- 600 a year are needed of this block, which holds one arm tube of a multirotor between two frame plates 55 mm apart.
- Datum: middle of the inner face's lower edge; x outward, z up.
- Tube: 40 mm outside, 38 inside. Its axis crosses the inner face at z = 22.4 and rises outward by 6°. The tube's end lies 2.6 mm along the axis from that face and must be located there. Leads run out of it inward.
- Both plates have M3 clearance holes at x = 4 and 56, y = ±23.
- An M3 stud comes 10 mm down through the upper plate at x = 56, y = 0. The tube has a 3.1 mm hole under it.
- Load: 70 N upward, square to the tube, 706 mm from its inner end.
- Room: x from 0 to 61, y within ±27.
- Mass counts, as it flies.

The 70 N acts about 650 mm beyond the block, so the tube pries in it. With two supports some 50 mm apart, each takes about 0.9 kN. I therefore make two rings, each 8 mm thick, and put the plate screws in the rings' own planes, so the forces go straight into the plates.

Between the rings little metal is needed. One window from above and one from the side leave four rails of 5.5 × 6 mm. Their 5.5 mm corners let a 10 mm cutter through. The block is milled from 6061-T6, 60 × 52 × 55 mm, with the bore cut in jaws tilted by 6°.

The bore is 40.1 mm, for a bonded tube. A lip with a 37 mm opening stops the tube's end and lets the leads pass. Under the inner end only 2.7 mm of metal remains, but it presses on the lower plate. The stud's hole runs through the outer ring into the bore, so the stud also pins the tube against turning and pulling out.

The part in CadQuery (millimetres):

```python
"""Arm block."""

import math
import cadquery as cq

SIDES = (1, -1)


def sin(degrees):
    return math.sin(math.radians(degrees))


def cos(degrees):
    return math.cos(math.radians(degrees))


def tan(degrees):
    return math.tan(math.radians(degrees))


DIHEDRAL, HUB_Z = 6, 506
TUBE_D = 40
ROOT_S = 73
FRAME_Z, FRAME_GAP = 491, 55
BLOCK_R, BLOCK_L, BLOCK_W, BLOCK_CORNER = 70, 60, 52, 2
BLOCK_BORE, BLOCK_LIP = TUBE_D + 0.1, 37
BLOCK_AXIS = HUB_Z + BLOCK_R * tan(DIHEDRAL) - FRAME_Z  # height of the bore at the inner end
BLOCK_STOP = ROOT_S - BLOCK_R / cos(DIHEDRAL)  # along the bore, from the inner end to the lip
WINDOW_X, WINDOW_L, WINDOW_W, WINDOW_H, WINDOW_CORNER = 30, 44, 41, 43, 5.5
BLOCK_SCREW_X, BLOCK_SCREW_Y, BLOCK_TAP = (4, 56), 23, 9


def rod(start, way, d, length):
    """A cylinder that runs from its start along way, which lies in the XZ plane."""
    return cq.Workplane(cq.Plane(start, (0, 1, 0), way)).circle(d / 2).extrude(length)


def tapped(mouths, d, depth):
    """Blind coarse threads, drilled three pitches deeper."""
    pitch = {3: 0.5, 4: 0.7}[d]
    threads = cq.Workplane("XY").pushPoints(mouths).circle(d / 2).extrude(depth)
    drills = cq.Workplane("XY").pushPoints(mouths).circle((d - pitch) / 2).extrude(depth + 3 * pitch)
    return threads.union(drills)


def make_arm_block():
    """The arm tube is bonded into its two rings, and pinned by the stud that comes through the upper plate."""
    way = cq.Vector(cos(DIHEDRAL), 0, sin(DIHEDRAL))
    start = cq.Vector(0, 0, BLOCK_AXIS)
    middle = (WINDOW_X, 0, FRAME_GAP / 2)

    block = (
        cq.Workplane("XY", origin=(BLOCK_L / 2, 0, 0))
        .rect(BLOCK_L, BLOCK_W)
        .extrude(FRAME_GAP)
        .edges("|Z")
        .fillet(BLOCK_CORNER)
    )
    upright_window = (
        cq.Workplane("XY", origin=middle)
        .box(WINDOW_L, WINDOW_W, 2 * FRAME_GAP)
        .edges("|Z")
        .fillet(WINDOW_CORNER)
    )
    cross_window = (
        cq.Workplane("XY", origin=middle)
        .box(WINDOW_L, 2 * BLOCK_W, WINDOW_H)
        .edges("|Y")
        .fillet(WINDOW_CORNER)
    )
    block = block.cut(upright_window).cut(cross_window)

    block = block.cut(rod(start + way * BLOCK_STOP, way, BLOCK_BORE, 2 * BLOCK_L))
    block = block.cut(rod(start - way * BLOCK_STOP, way, BLOCK_LIP, BLOCK_L))

    screws = tapped([(x, side * BLOCK_SCREW_Y) for x in BLOCK_SCREW_X for side in SIDES], 3, BLOCK_TAP)
    block = block.cut(screws).cut(screws.mirror("XY", (0, 0, FRAME_GAP / 2)))
    return block.cut(rod((BLOCK_SCREW_X[1], 0, FRAME_GAP), (0, 0, -1), 3, FRAME_GAP / 2))


result = make_arm_block()
```
